The shaft that lifts and guides the moving electrode of a vacuum capacitor pulls with up to 350 N over a 25 mm stroke. From its lower end as datum, the electrode's stud enters 4 mm at 13.47 mm diameter and is brazed at 850 °C. The shaft slides in a bronze sleeve of 18.00 mm bore and 72 mm length with at most 0.05 mm play. At home the sleeve reaches from 27.7 to 99.7 mm. At 99.7 mm a nut sits on top, with a 9.97 mm spigot 4 mm long and two 2.2 mm holes 7 mm from the axis. A 6 mm lead screw reaches up to 30 mm down into the shaft. Air trapped inside must escape. Until the nut is on, a 2.5 mm cross pin near the top must be able to hang the shaft on the sleeve. Quantity: 1,500 a year.

Stainless 304 runs well against bronze and stands the furnace; nickel on the lower end lets the braze wet it. The shaft is turned and drilled from both ends, then ground after brazing to 17.97 mm. That gives 0.03 mm play and removes any distortion from the heat.

It is hollow to clear the screw: 13 mm over most of its length, which leaves a 2.5 mm wall and about 3 MPa at 350 N. The top 14 mm are bored only 9.5 mm, so that there is metal for two M2 threads beside the bore. Seats of 13.5 mm below and 10 mm above, each 5 mm deep, centre the stud and the nut.

Cross holes of 2.5 mm lie 7 mm from each end. The sleeve covers the upper one near home and the lower one near full lift, but one is always open to vent the hollow. The upper one also takes the pin. They run at right angles to the line of the M2 holes and so miss them.

The model, in build123d:

```python
"""Guide shaft. Hollow to clear the screw. Cross holes vent it; the upper one takes the pin that is its stop until the nut is on."""

from build123d import *

UP = (Align.CENTER, Align.CENTER, Align.MIN)
EDGE = 0.3  # edge break
FLOOR_Z = 15  # height of the fixed electrode's seat above the surface that the capacitor stands on
PLATE_Z = 132.5
PLATE_T = 3
CUFF_H = 2
WALL_H = 16.8
BASE_T = 2
TIP_GAP = 2
STUD_D = 13.5
CARRIER_Z = FLOOR_Z + 2 * BASE_T + WALL_H + TIP_GAP
GUIDE_D, GUIDE_PLAY, GUIDE_BORE, GUIDE_SEAT_D, GUIDE_SEAT_H = 18, 0.03, 9.5, 10, 5
GUIDE_HOLLOW_D, GUIDE_HEAD_L, VENT_D, VENT_FROM_END = 13, 14, 2.5, 7
REGISTER_H = 4
CAP_Z = PLATE_Z + PLATE_T
NUT_Z = CAP_Z + REGISTER_H
GUIDE_L = NUT_Z - CARRIER_Z - CUFF_H
SCREW_M = 2
SCREW_PITCH = 0.4
SCREW_TAP = 5
SCREW_DRILL = 6.5
NUT_SCREWS = PolarLocations(7, 2, 90)


def rims(part, z, *diameters):
    """The circular edges of those diameters at height z."""
    return [e for e in part.edges().filter_by(GeomType.CIRCLE)
            if abs(e.arc_center.Z - z) < 0.001 and any(abs(2 * e.radius - d) < 0.001 for d in diameters)]


with BuildPart() as p:
    Cylinder((GUIDE_D - GUIDE_PLAY) / 2, GUIDE_L, align=UP)
    chamfer(p.edges().filter_by(GeomType.CIRCLE), EDGE)
    Hole(GUIDE_BORE / 2)
    Cylinder(GUIDE_HOLLOW_D / 2, GUIDE_L - GUIDE_HEAD_L, align=UP, mode=Mode.SUBTRACT)
    Cylinder(STUD_D / 2, GUIDE_SEAT_H, align=UP, mode=Mode.SUBTRACT)
    with Locations((0, 0, GUIDE_L)):
        Hole(GUIDE_SEAT_D / 2, GUIDE_SEAT_H)
    chamfer(rims(p, 0, STUD_D) + rims(p, GUIDE_L, GUIDE_SEAT_D), EDGE)
    with Locations((0, 0, GUIDE_L)), Locations(*NUT_SCREWS):
        CounterBoreHole((SCREW_M - SCREW_PITCH) / 2, SCREW_M / 2, SCREW_TAP, SCREW_DRILL)
    with BuildSketch(Plane.YZ), Locations((0, VENT_FROM_END), (0, GUIDE_L - VENT_FROM_END)):
        Circle(VENT_D / 2)
    extrude(amount=GUIDE_D, both=True, mode=Mode.SUBTRACT)

result = p.part
```
